The socket joins a camera drone's landing leg to the underside of its centre plate. Users pull out a bent or broken leg in the field.

- Datum: where the leg's axis meets the plate's underside. The leg leans outward 17 degrees from vertical.
- Plate: 2 mm thick, with four 3.4 mm holes for M3 screws from above, 27 mm apart fore and aft and 25 mm across, centred on the datum.
- Leg: tube, 16 mm outside. Its upper end sits 4 mm down the axis, and a 2.7 mm hole runs fore and aft through it at 14 mm.
- Worst landing: 60 N straight up at the foot, 213 mm down the axis.
- No play at the leg once fitted.
- Outdoors; 6,000 a year.

At 6,000 a year, with a slanted flange on a round barrel, this is an injection moulding in PA6-GF30, drawn along the leg, with side slides for the cross bolt's bosses and hole.

The leg enters a parallel 16.1 mm seat, 17 mm deep, and stands on a shoulder. The 0.1 mm lets it slide in by hand, but would leave it loose. So a 1 mm slit parts the barrel into two jaws, and an M2.5 bolt through 6.5 mm bosses draws them onto the leg and pins it. The slit stops short of the flange.

Landing pushes sideways with 60 x sin 17° = 17.5 N. At 192 mm below the mouth that is 3.4 N m, or about 200 N at each end of the seat. It pushes towards the slit, so the bolt must stay tight. That joint needs a test.

The flange is 35 x 33 mm and 4 mm thick, enough for M3 brass inserts 4 mm long. Their holes stand square to the flange and so slant to the mould's draw, and they are drilled in a jig.

The model, in CadQuery:

```python
"""Leg socket. The leg runs down along z; the flange's top passes through the origin, at the leg's splay."""

from math import cos, radians, sin, tan
import cadquery as cq

TUBE_D = 16
LEAD_IN = 0.4
DRAFT, PIN_DRAFT = 1, 0.6
BOLT_HOLE = 2.7
INSERT_D, INSERT_L = 4, 4  # brass, M3
LEG_SPLAY = 17
FLANGE_PITCH, FLANGE_SIZE, FLANGE_T, FLANGE_R = (27, 25), (35, 33), INSERT_L, 4
SOCKET_D, SOCKET_L, SOCKET_BLEND = 20, 21, 1
SOCKET_FLOOR, SOCKET_WAY_D = 4, 12.5  # the shoulder that the leg stands on
SOCKET_SLIT = 1  # parts the socket, up to its flange, into two jaws
SOCKET_BORE = TUBE_D + 0.1  # the leg slides home by hand; the jaws then take up the play
LEG_BOLT_AT, LEG_BOSS_D, LEG_BOSS_SPAN = 14, 6.5, 21  # the cross bolt draws the jaws onto the leg, and pins it
FLANGE_PLANE = cq.Plane(origin=(0, 0, 0), xDir=(1, 0, 0), normal=(0, sin(radians(LEG_SPLAY)), cos(radians(LEG_SPLAY))))


def above_flange(offset=0):
    return cq.Workplane(FLANGE_PLANE).workplane(offset=offset).rect(3 * SOCKET_D, 3 * SOCKET_D).extrude(2 * SOCKET_D)


def socket_slit():
    top = SOCKET_SLIT / 2
    bottom = top + SOCKET_L * tan(radians(PIN_DRAFT))
    return (
        cq.Workplane("XZ")
        .polyline([(-top, 0), (top, 0), (bottom, -SOCKET_L), (-bottom, -SOCKET_L)])
        .close()
        .extrude(SOCKET_D / 2 + SOCKET_BLEND, both=True)
        .cut(above_flange(-FLANGE_T - SOCKET_BLEND - LEAD_IN))
    )


slit = socket_slit()
flange = (
    cq.Workplane(FLANGE_PLANE)
    .placeSketch(cq.Sketch().rect(*FLANGE_SIZE).vertices().fillet(FLANGE_R))
    .extrude(-FLANGE_T)
)
socket = (
    cq.Workplane("XY", origin=(0, 0, -SOCKET_L))
    .circle(SOCKET_D / 2)
    .extrude(SOCKET_L + SOCKET_D / 2, taper=-DRAFT)
    .cut(above_flange())
    .union(flange)
    .edges("%ELLIPSE")  # where the socket meets the flange's underside
    .fillet(SOCKET_BLEND)
)

cross = cq.Workplane("YZ", origin=(0, 0, -LEG_BOLT_AT))
boss = cross.circle(LEG_BOSS_D / 2).extrude(LEG_BOSS_SPAN / 2, both=True)
bolt_hole = cross.circle(BOLT_HOLE / 2).extrude(LEG_BOSS_SPAN / 2, both=True)

r, way = SOCKET_BORE / 2, SOCKET_WAY_D / 2
bore = (
    cq.Workplane("XZ")
    .polyline([(0, -SOCKET_L), (r + LEAD_IN, -SOCKET_L), (r, LEAD_IN - SOCKET_L), (r, -SOCKET_FLOOR), (way, -SOCKET_FLOOR),
               (way - LEAD_IN, SOCKET_FLOOR), (0, SOCKET_FLOOR)])
    .close()
    .revolve(360, (0, 0), (0, 1))
)
inserts = cq.Workplane(FLANGE_PLANE).rarray(*FLANGE_PITCH, 2, 2).circle(INSERT_D / 2).extrude(-FLANGE_T)

result = socket.union(boss).cut(bolt_hole).cut(bore).cut(slit).cut(inserts)
```
